- Carries the bending load between the two tubes of a telescoping boom, above and below the inner tube.
- Datum: the inner tube's upper or lower face.
- Inner tube: 76.2 mm wide, corner radius 12 mm.
- Outer tube: inner face 11.1 mm away, 85.7 mm between its side walls.
- Along the boom: steel bars 7.94 mm high, 60.4 mm apart, take the friction. In the middle of each, a nose of 6 mm radius stands out 4 mm toward the shoe.
- A 1.21 mm shim sets the play. For two of the four shoes it lies against the outer tube, for the other two on the flat of the inner tube.
- Load: up to 33 kN, sliding at 30 mm/s over 650 mm.
- Grease arrives through the outer tube, at the middle of the two shoes that carry the load.
- 240 a year, for outdoor machines.

33 kN on the middle of a tube's flat wall would dish it, so the shoe, milled from acetal, has a cradle that follows the 12 mm corners, 0.4 mm wider than the tube, with lips 4 mm deep. Where the shim lies under the cradle, the corners stand clear and the flat carries the load; that seat is to be tested.

Where it slides on the outer tube, its face of 60 × 72 mm, less its notches and hole, bears with about 7.8 MPa on average. Where it slides on the inner tube, the cradle is the sliding face. Being wider than the tube, a new one bears on little more than the 52.2 mm flat, with about 10.9 MPa, and the corners carry little until it has bedded in; so this seat is to be tested too. It is 9.6 mm thick. With the shim that fills 10.8 of the 11.1 mm gap and leaves 0.3 mm of play. The surface stands almost 2.9 mm proud of the bars, which is what it may wear before steel meets steel.

Each end has a notch cut with a 12.4 mm diameter. The bars' noses sit in them and keep the shoe from creeping sideways, while the bars themselves hold it lengthwise, so it needs no screws. Where the shoe slides on the inner tube, a 6 mm hole through its middle feeds grease to the sliding face.

CAD program (build123d, mm):

```python
"""Wear shoe. x runs along the boom, z toward the outer tube; z = 0 is the cradle's floor, which bears on the inner tube's face or, where the shim lies between, stands 1.21 off it."""

from build123d import *

SIDES = (-1, 1)  # left, right
INNER = (114.3, 76.2, 7.94, 12)
SHOE = (60, 72, 4)
SHOE_T = 9.6
GREASE_HOLE = 6
SHOE_PLAY = 0.2
SHOE_NOSE = 6
SHOE_CRADLE, NOTCH_D = INNER[1] + 0.4, 2 * (SHOE_NOSE + SHOE_PLAY)
SHOE_NOTCHES = [(s * (SHOE[0] / 2 + SHOE_PLAY + SHOE_NOSE / 3), 0) for s in SIDES]

length, width, lip = SHOE
with BuildPart() as shoe:
    with BuildSketch(Plane.YZ):
        with Locations((0, -lip)):
            Rectangle(width, lip + SHOE_T, align=(Align.CENTER, Align.MIN))
        RectangleRounded(SHOE_CRADLE, INNER[0], INNER[3], align=(Align.CENTER, Align.MAX), mode=Mode.SUBTRACT)
    extrude(amount=length / 2, both=True)
    Hole(GREASE_HOLE / 2)
    with Locations(*SHOE_NOTCHES):
        Hole(NOTCH_D / 2)

result = shoe.part
```
